- Fixed axle for free-running plastic gears in a micro servo; two per servo, 600,000 a year.
- Datum: the pin's foot. It pushes into a blind plastic hole, Ø0.50 and at least 0.9 deep.
- The top enters a Ø0.52 blind socket whose end lies 7.7 above the foot. The socket's mouth is 6.95 up at the worse position, with a 0.1 lead-in.
- Gears with Ø0.52 bores turn on it, at up to about 16,000 rpm, greased.
- Worst load: 5.7 N sideways, 5.7 above the foot, with the motor stalled. Free span there is 6.1.
- Assembly is by hand, from above. Use is dry, 0 to 40 °C.

The holes settle the diameter at 0.5, and the length follows from the socket. At 7.6 the pin stops 0.1 short of the socket's end, so closing the case never squeezes it.

Strength settles the material's condition. With the load 1.34 from the upper support, the moment is 5.7 × 4.76 × 1.34 / 6.1 = 6.0 N·mm. On a 0.5 round that is about 490 MPa. Annealed 304 would take a set, but hard-drawn 304 wire holds it and needs no plating.

Wire comes at the finished diameter, so the pin is only straightened, cut and tumbled. Both ends are chamfered 0.05, so either may go in first and neither shaves the plastic hole.

The part in CadQuery (millimetres):

```python
"""Gear pin."""

import cadquery as cq

LEAD_IN = 0.1  # twice the chamfer at the pin's ends
PIN_D = 0.5
PIN_L = 7.6

result = (
    cq.Workplane("XY")
    .circle(PIN_D / 2)
    .extrude(PIN_L)
    .edges("%CIRCLE")
    .chamfer(LEAD_IN / 2)
)
```
